A short arm, driven by an actuator, turns the long lever that moves a vacuum valve's gate. One shaft joins the two.

Positions along the axis, from the lever's rear face toward the arm:

- Lever, 304L: 10 mm thick, in front of the datum. There is 21 mm free before it.
- Bearing 6006 (30 mm bore, inner ring 38 mm outside): 18.5 to 31.5 mm.
- Arm: 53.3 to 73.3 mm.
- Bearing 6004 (20 mm bore): 77.3 to 89.3 mm.
- Lever and arm have 22 mm square sockets with 1.5 mm corner radii, in line with each other.
- The shaft enters from the lever's side, through a 48 mm hole, into the waiting arm.

Duty:

- 175 N m between arm and lever without backlash; 72° swing, 80,000 cycles.
- The lever mustn't creep off.
- High vacuum; bake at 150 °C.
- 120 a year.

The torque reverses at every stroke, and any slack would show at the end of the lever. So both hubs are pressed onto ground squares of 22.03 mm, 0.03 mm over their sockets. At the square, 175 N m gives 175,000 / (0.208 x 22³) = 79 MPa in torsion.

The order of assembly sets the diameters. The tail is 20 mm for the small bearing. The squares' corners are turned to 29.5 mm, which clears the sockets' radii and lets the 30 mm bearing slide over the front one. A 36 mm collar between arm and large bearing locates both. It passes the 48 mm hole, and touches only the bearing's inner ring.

In front, a 10 mm stub with a groove takes a large washer and a retaining ring, which keep the lever on. It stands out 5.9 mm.

The shaft is turned from 17-4PH, its squares are milled, and it is aged to H900 before journals and squares are ground. A soft 304L square could gall in the 304L lever as it is pressed on.

The part in build123d (millimetres):

```python
"""Pivot shaft. Two ground squares in line, onto which lever and arm are pressed, a journal for each bearing, and a grooved stub for the washer and ring that keep the lever on.
The lever's rear face is at z = -11.7, and the arm lies toward -z."""

from build123d import *

END_PLAY = 0.2
SQUARE_PRESS = 0.03
BACK_Z = -1.7
PIN_D = 10
PIN_TIP = 3
CLIP_GROOVE = 8
CLIP_SLOT = 1.1
CLIP_PLAY = 0.2
LEVER_T = 10
FORK_W = 20
LEVER_WASHER = (10.5, 30, 2.5)  # ISO 7093
SQUARE = 22
SQUARE_D = 29.5
SHAFT_D = 36
DRIVE_Z = -75
FRONT_CHEEK, REAR_CHEEK = (-45, -30), (-105, -89)
LEVER_BEARING = (30, 38, 55, 13)  # 6006
ARM_BEARING = (20, 27, 42, 12)  # 6004
ARM_Z = DRIVE_Z - FORK_W / 2
LEVER_BEARING_Z = FRONT_CHEEK[1] - END_PLAY - LEVER_BEARING[3]
LEVER_WASHER_Z = BACK_Z + END_PLAY
LEVER_CLIP_Z = LEVER_WASHER_Z + LEVER_WASHER[2] + 2 * CLIP_PLAY
SHAFT_END_Z = REAR_CHEEK[1] - ARM_BEARING[3]


def turned(points, mode=Mode.ADD):
    """Revolves a closed outline of (radius, z) about Z."""
    with BuildSketch(Plane.XZ) as outline:
        Polygon(*points, align=None)
    revolve(outline.sketch, Axis.Z, mode=mode)


def ring_outline(bore, outside, z0, z1):
    return [(bore / 2, z0), (outside / 2, z0), (outside / 2, z1), (bore / 2, z1)]


top, lever_seat, stub, tip = LEVER_WASHER_Z, BACK_Z - LEVER_T, PIN_D / 2, LEVER_CLIP_Z + PIN_TIP
neck, tail, square, collar = LEVER_BEARING[0] / 2, ARM_BEARING[0] / 2, SQUARE_D / 2, SHAFT_D / 2
journal_end = LEVER_BEARING_Z + LEVER_BEARING[3]
with BuildPart() as shaft:
    turned([(0, SHAFT_END_Z), (tail - 1, SHAFT_END_Z), (tail, SHAFT_END_Z + 1), (tail, ARM_Z + 0.5), (square - 1, ARM_Z + 0.5),
            (square, ARM_Z + 1.5), (square, ARM_Z + FORK_W), (collar, ARM_Z + FORK_W), (collar, LEVER_BEARING_Z), (neck, LEVER_BEARING_Z),
            (neck, journal_end), (square, journal_end + 1), (square, top - 1), (square - 1, top), (stub, top), (stub, tip - 0.5),
            (stub - 0.5, tip), (0, tip)])
    turned(ring_outline(CLIP_GROOVE, PIN_D, LEVER_CLIP_Z, LEVER_CLIP_Z + CLIP_SLOT), Mode.SUBTRACT)
    for shoulder, length in ((lever_seat, top - lever_seat), (ARM_Z + FORK_W, -FORK_W)):
        with BuildSketch(Plane.XY.offset(shoulder)):
            Circle(SHAFT_D)
            Rectangle(SQUARE + SQUARE_PRESS, SQUARE + SQUARE_PRESS, mode=Mode.SUBTRACT)
        extrude(amount=length, mode=Mode.SUBTRACT)

result = shaft.part
```
